Inside a dry fin drive, the open end of a small motor needs a cover that also holds the rotor's second bearing, true to the stator. Taking the housing's end face as zero, the housing has a Ø50 bore, a Ø76 outside and four M3 threads on Ø62 from 45°. The bearing, 15 × 24 × 5 mm with a thin outer ring, lies from 1 mm inside that face to 4 mm outside it, and must not be loaded along its axis. A rod with a Ø9 head passes through the centre to a sensor board 12 mm outside the face, which stands on posts in the same four threads; the stator's leads, a 4.4 mm bundle, come out 20 mm off the axis at 90°, midway between two threads, and its windings begin 3 mm inside. 120 a year.

The cover is a disc that centres one bearing on one bore, so it is turned from 6061, with both fits on a common axis.

A spigot 2 mm high enters the Ø50 bore with 0.02 mm of play a side and stays 1 mm clear of the windings. The disc is 6 mm thick and as wide as the housing.

The bearing seat is bored to 24.02 mm for retaining compound, because a press fit would squeeze the thin ring. Its shoulder lies 0.8 mm beyond the bearing. The ring finds its own depth before the compound sets, and the cover cannot push on the balls.

Below the shoulder a Ø21 opening lets the rod's head through to the sensor. Four clearance holes take the board's threaded posts, which clamp the cover as well, so it needs no screws of its own. A Ø6 hole beside the bearing holds a grommet for the leads.

The model, in CadQuery:

```python
"""End shield."""

import math
import cadquery as cq

class Bolts:
    """A bolt circle: thread size, radius, number of holes and the angle of the first."""

    def __init__(self, size, r, count, first=0):
        self.size = size
        self.r = r
        self.count = count
        self.first = first

    @property
    def points(self):
        return [polar(self.r, self.first + k * 360 / self.count) for k in range(self.count)]


def polar(r, angle):
    return r * math.cos(math.radians(angle)), r * math.sin(math.radians(angle))


CLEARANCE = {3: 3.4, 4: 4.5, 5: 5.5, 6: 6.6, 8: 9}
FINE_EDGE = 0.3
SLIP = 0.02
MOTOR_BEARING = (15, 24, 5, 17.9)
SPLINE_THICK = 7.5
SPLINE_TOP = 106.5
MOTOR_AT = SPLINE_TOP - SPLINE_THICK
MOTOR_HOUSING_R = 38
MOTOR_HOUSING_L = 37
SHIELD_BOLTS = Bolts(3, 31, 4, 45)
SHIELD_THICK = 6
SHIELD_PILOT = 2
SERVO_R = 25
SHIELD_AT = MOTOR_AT - MOTOR_HOUSING_L
ROTOR_AT = 63
MOTOR_LEAD_AT = (0, 20)
GROMMET_D = 6
MOTOR_SEAT_R = MOTOR_BEARING[1] / 2 + 0.01
MOTOR_LIP_R = 10.5
SHIELD_SEAT = ROTOR_AT - MOTOR_BEARING[2] - 0.8 - SHIELD_AT  # clear of the ring, which finds its own depth before the compound sets
SHIELD_OUTLINE = [
    (MOTOR_LIP_R, -SHIELD_THICK), (MOTOR_HOUSING_R, -SHIELD_THICK), (MOTOR_HOUSING_R, 0), (SERVO_R - SLIP, 0), (SERVO_R - SLIP, SHIELD_PILOT),
    (MOTOR_SEAT_R, SHIELD_PILOT), (MOTOR_SEAT_R, SHIELD_SEAT), (MOTOR_LIP_R, SHIELD_SEAT)]

# the rims of the lip, the housing and the pilot's top face
OUTER_CORNERS = (
    cq.selectors.RadiusNthSelector(0)
    + cq.selectors.RadiusNthSelector(-1)
    + cq.selectors.StringSyntaxSelector(">Z")
)

shield = (
    cq.Workplane("XZ")
    .polyline(SHIELD_OUTLINE).close()
    .revolve(360, (0, 0, 0), (0, 1, 0))
    .edges("%CIRCLE").edges(OUTER_CORNERS).chamfer(FINE_EDGE)
    .copyWorkplane(cq.Workplane("XY", origin=(0, 0, SHIELD_PILOT)))
    .pushPoints(SHIELD_BOLTS.points).hole(CLEARANCE[SHIELD_BOLTS.size])
    .pushPoints([MOTOR_LEAD_AT]).hole(GROMMET_D)
)

result = shield
```
